Inside a robot wrist, two short cross shafts each run in a pair of taper roller bearings, 20 × 42 × 15, and each pair needs a carrier that comes out with its shaft. Measure from the casting's mounting face. The casting has a 66 mm bore below it; the bearings lie from -31 to -16 and from -4 to 11. A spur gear turns above, its teeth starting at 20, with a 38 mm hub reaching down to 11. In one of the two places the carrier's rim also holds the inner ring of a 100 × 125 × 13 bearing, from 5 to 18, and a 100 mm lip seal below it, on which the hand tilts at up to 100°/s. That bearing takes up to 15 kN, and the bevel gears press with about 2.5 kN. Grease surrounds it. With two per robot, we need 600 a year.

Both places get the same piece, so all 600 are made alike. It is turned from C45: a 66 mm pilot, 31 long, under a rim 100 across and 19 thick.

Both 42 mm bearing seats are bored on one axis. The 12 mm rib left between them is bored to 37 and gives each outer ring a 2.5 mm shoulder. The upper seat runs on to the top face, so the gear's 38 mm hub can dip in to its bearing.

The rim is finished 0.01 over 100 for a light press in the tilting bearing, and the seal runs on its lowest part. At 100°/s the lip slides at under 0.1 m/s, so the surface needs no hardening.

Six M6 screws on an 80 mm circle hold the sleeve. Their heads are sunk 8 mm, because the gear turns only 1 mm above the rim.

CAD program (build123d, mm):

```python
"""Bearing sleeve."""

import math
from collections import namedtuple
from build123d import *

CUT = Mode.SUBTRACT
PITCH = {2.5: 0.45, 3: 0.5, 4: 0.7, 5: 0.8, 6: 1, 8: 1.25, 10: 1.5, 12: 1.75, 16: 2, 20: 2.5}
DRILL_POINT = 140
TAP_RUN_OUT = 2.5
Holes = namedtuple("Holes", "plane points d depth kind sunk point", defaults=("drill", None, DRILL_POINT))
Mitre = namedtuple("Mitre", "module teeth face start end bore hub key")
Key = namedtuple("Key", "width height length sunk form angles", defaults=("A", (0,)))


def top(z, x=0, y=0):
    return Plane((x, y, z), (1, 0, 0), (0, 0, 1))


def polar(radius, angle):
    return radius * math.cos(math.radians(angle)), radius * math.sin(math.radians(angle))


def ring(radius, count, start=0):
    return [polar(radius, start + 360 * k / count) for k in range(count)]


PILOT_PLAY = 0.06
SEAT_OVER = 0.01
PRESS_OVER = 0.03
SHAFT_KEY = Key(6, 6, 16, 3.5, "B", (0, 180))  # DIN 6885, two in each pressed hub of the twist drive; alone they would bear 80 MPa at its peak of 63 N m
SLEEVE_SEAT = 70
BEARING_SLEEVE, BEARING_SLEEVE_SCREWS = (66, 31, 100, 19), ring(40, 6, 30)  # pilot and body: across, long
TAPER_BEARINGS = {"32004": (20, 42, 15), "32910": (50, 72, 15), "32912": (60, 85, 17)}
BEARINGS = {"6005": (25, 47, 12), "6804": (20, 32, 7), "6809": (45, 58, 7), "6814": (70, 90, 10), "6820": (100, 125, 13),
            "3004": (20, 42, 16), "NKI25": (25, 38, 20), **TAPER_BEARINGS}
SHIM = (20.1, 24, 1)


def housed(size):
    """Bore and depth of the seat for a bearing's outer ring (M7)."""
    return BEARINGS[size][1] - SEAT_OVER, BEARINGS[size][2]


def journal(d):
    """Radius of a shaft under a bearing's inner ring or a keyed hub (k5)."""
    return (d + SEAT_OVER) / 2


SMALL_MITRE = Mitre(3, 20, 14, 20, 38, 2 * journal(20) - PRESS_OVER, 40, SHAFT_KEY)
SMALL_RACE = SMALL_MITRE.end + SHIM[2]
CROSS_HUB_AT = 81
CROSS_SEAT, CROSS_RACE = housed("32004")[0] / 2, BEARINGS["32004"][2]
CROSS_LOW, CROSS_HIGH = SMALL_RACE + CROSS_RACE, CROSS_HUB_AT - CROSS_RACE  # the shoulders between the two bearings of a cross shaft
BEARING_SLEEVE_SECTION = [(CROSS_SEAT, -31, -0.5), ((BEARING_SLEEVE[0] - PILOT_PLAY) / 2, -31, -1), ((BEARING_SLEEVE[0] - PILOT_PLAY) / 2, 0),
                          ((BEARING_SLEEVE[2] + SEAT_OVER) / 2, 0, -1), ((BEARING_SLEEVE[2] + SEAT_OVER) / 2, 19, -0.5),
                          (CROSS_SEAT, 19, -0.5), (CROSS_SEAT, CROSS_HIGH - SLEEVE_SEAT), (18.5, CROSS_HIGH - SLEEVE_SEAT), (18.5, CROSS_LOW - SLEEVE_SEAT), (CROSS_SEAT, CROSS_LOW - SLEEVE_SEAT)]
BEARING_SLEEVE_HOLES = {"flange": Holes(top(BEARING_SLEEVE[3]), BEARING_SLEEVE_SCREWS, 6.6, BEARING_SLEEVE[3] + 1, sunk=(11, 8))}


def outline(points):
    """A polygon; a corner's third number rounds it (+) or chamfers it (-)."""
    with BuildSketch() as sketch:
        with BuildLine():
            Polyline(*(p[:2] for p in points), close=True)
        make_face()
        for u, v, size in (p for p in points if len(p) > 2 and p[2]):
            corner = sketch.vertices().sort_by_distance((u, v, 0))[0]
            fillet(corner, size) if size > 0 else chamfer(corner, -size)
    face = sketch.face()
    return face if face.normal_at().Z > 0 else -face


def turned(section, plane=Plane.XY, mode=Mode.ADD):
    """Revolves a half section (radius, height) about a plane's normal."""
    face = outline(section) if isinstance(section, list) else section
    return revolve(plane.location * (Plane.XZ * face), Axis(plane.origin, plane.z_dir), mode=mode)


def core_drill(holes):
    """Size and full depth of the drill that opens a hole."""
    if holes.kind == "tap":
        return round(holes.d - PITCH[holes.d] + 0.01, 1), holes.depth + TAP_RUN_OUT * PITCH[holes.d]
    if holes.kind == "ream":
        return holes.d - 0.2, holes.depth + 1
    return holes.d, holes.depth


def drill(*patterns):
    """Cuts patterns of holes, with their counterbores and drill points."""
    tools = []
    for holes in patterns:
        d, deep = core_drill(holes)
        full = deep if holes.kind == "ream" else holes.depth
        mouth = [(holes.sunk[0] / 2, 0), (holes.sunk[0] / 2, -holes.sunk[1]), (holes.d / 2, -holes.sunk[1])] if holes.sunk else [(holes.d / 2, 0)]
        step = [(holes.d / 2, -full), (d / 2, -full)]
        point = [(d / 2, -deep), (0, -deep - d / 2 / math.tan(math.radians(holes.point / 2)))]
        tool = turned(list(dict.fromkeys([(0, 0), *mouth, *step, *point])), mode=Mode.PRIVATE).solid()
        tools += [holes.plane.location * Pos(*p) * tool for p in holes.points]
    add(tools, mode=CUT)


section = BEARING_SLEEVE_SECTION
holes = BEARING_SLEEVE_HOLES

with BuildPart() as part:
    turned(section)
    if holes:
        drill(*holes.values())

result = part.part
```
